A gear's input shaft runs in two ball bearings, 15 x 28 x 7 mm, with a dynamic rating of 4.3 kN. Your part keeps their inner rings apart on the 15 mm steel shaft, and so decides how well the pair carries the belt.

Measured outward from the gear's face, the first bearing lies from 9 to 16 mm. The belt pulls 240 N at 34.5 mm. The second bearing must end before 37 mm. Each must last 15,000 h at 3,000 rpm.

The inner rings' shoulders are 19 mm across. A ring with a 24 mm bore stands still around your part and will be cut to the same length. An end screw clamps shaft, rings and spacer with up to 10 kN. The room is dry and covered. Two per arm, 600 a year.

Length is the size that matters. With 12 mm between them the bearings' middles are 19 mm apart, and the outer one carries 240 × 22 / 19 = 278 N. That gives (4,300 / 278)³ million turns, about 20,000 h. At 10 mm the life would fall just short of 15,000 h. At 12 mm the second bearing ends at 35 mm, inside its limit.

The part is a plain ring turned from steel tube, 42CrMo4, which expands with the shaft. Its bore of 15.1 mm slips over the shaft without locating on it. The outside is 18.2 mm: it bears on the inner rings' shoulders only, and clears the standing ring by 2.9 mm.

With 0.2 mm chamfers the end faces keep 60 mm², so 10 kN presses them with 166 MPa, which this steel bears easily.

CAD program (build123d, mm):

```python
"""Inner spacer. z = 0 is its end on the first bearing, 16 mm from the gear's face; z points outward."""

import math
from typing import NamedTuple
from build123d import *

LEAD_IN = 0.5
SEAL_SLOPE = math.tan(math.radians(25))


class Turned(NamedTuple):
    """A turned form: (diameter, z where it ends) for each step outside and inside, rising from start."""
    start: float
    outside: list
    inside: list = ()
    edge: float = LEAD_IN
    cone: tuple = ()  # the diameter and z at which a seal's lead-in begins


class Tooth(NamedTuple):
    """A round-tooth belt and its pulleys' grooves."""
    pitch: float
    width: float
    face: float
    flange: float
    hub: float
    back: float  # outside the pitch line
    land: float  # inside it
    groove: tuple  # radius, depth, and the radius of the tips beside it
    cog: tuple  # the belt's tooth: radius, height, and the radius of its roots


HTD5 = Tooth(5, 14, 15, 1.5, 8, 1.17, 0.57, (1.56, 2.16, 0.5), (1.49, 2.06, 0.43))  # HTD 5M


class Input(NamedTuple):
    """An input shaft and its bearings; distances run outward from the circular spline's face."""
    seat: float  # under wave generator and pulley
    collar: float
    seal: tuple  # bore, outside, width
    bearing: tuple  # the same
    wave: float  # where the wave generator's hub ends
    inner: float  # where the bearings begin
    spacer: float  # between them
    teeth: float  # where the pulley's teeth begin
    end: float  # under the washer that holds the pulley
    tooth: Tooth
    key: tuple  # width, length, depth in the shaft
    screw: int
    washer: tuple
    clip: tuple  # groove, thickness

    @property
    def outer(self):
        return self.inner + 2 * self.bearing[2] + self.spacer

    @property
    def land(self):
        """The outside of what bears on an inner ring."""
        return self.bearing[0] + 3.2


BIG_INPUT = Input(14, 17, (17, 30, 7), (15, 28, 7), -17, 9, 12, 27, 49, HTD5, (5, 12, 3), 5, (5.3, 20, 1.2), (29.4, 1.2))
INNER_SPACER = Turned(0, [(BIG_INPUT.land, BIG_INPUT.spacer)], [(BIG_INPUT.bearing[0] + 0.1, BIG_INPUT.spacer)], 0.2)


def eased(points, edge, cone=()):
    """An anticlockwise outline with its outside corners chamfered; at cone the chamfer is a seal's lead-in."""
    out = []
    for a, b, c in zip(points[-1:] + points, points, points[1:] + points[:1]):
        u, v = Vector(*a) - Vector(*b), Vector(*c) - Vector(*b)
        deep = long = min(edge, u.length / 2.5, v.length / 2.5)
        if cone and b[1] == cone[1]:
            deep = b[0] - cone[0] / 2
            long = deep / SEAL_SLOPE
        if b[0] > 0 and v.cross(u).Z > 0:
            out += [(b[0] + w.X * deep, b[1] + w.Y * long) for w in (u.normalized(), v.normalized())]
        else:
            out.append(b)
    return out


def stairs(start, steps):
    ends = [start] + [z for _, z in steps]
    return [(d / 2, z) for k, (d, _) in enumerate(steps) for z in ends[k:k + 2]]


def half_sections(form):
    """A turned form's half section, as an outline of (radius, z)."""
    inside = form.inside or [(0, form.outside[-1][1])]
    return eased(stairs(form.start, form.outside) + stairs(form.start, inside)[::-1], form.edge, form.cone)


def revolved(points):
    """The solid that an outline of (radius, z) sweeps about z."""
    return Solid.revolve(Face(Wire.make_polygon([(r, 0, z) for r, z in points])), 360, Axis.Z)


def cutters(patterns):
    """What the holes take away; a seat has a lead-in."""
    out = []
    for h in patterns.values():
        r = h.d / 2
        mouth = [(r + LEAD_IN, 0), (r, -LEAD_IN)] if h.kind == "bored" else [(r, 0)]
        depth = h.depth + (0.6 if h.through else 0)
        tool = revolved([(0, 0), *mouth, (r, -depth), (0, -depth)])
        out += [Plane(p, z_dir=h.out).location * tool for p in h.at]
    return out


def turned(form, holes=None, *others):
    """A turned piece with its holes and other cuts."""
    with BuildPart() as piece:
        with BuildSketch(Plane.XZ):
            Polygon(*half_sections(form), align=None)
        revolve(axis=Axis.Z)
        if holes or others:
            add([*cutters(holes or {}), *others], mode=Mode.SUBTRACT)
    return piece.part


result = turned(INNER_SPACER)
```
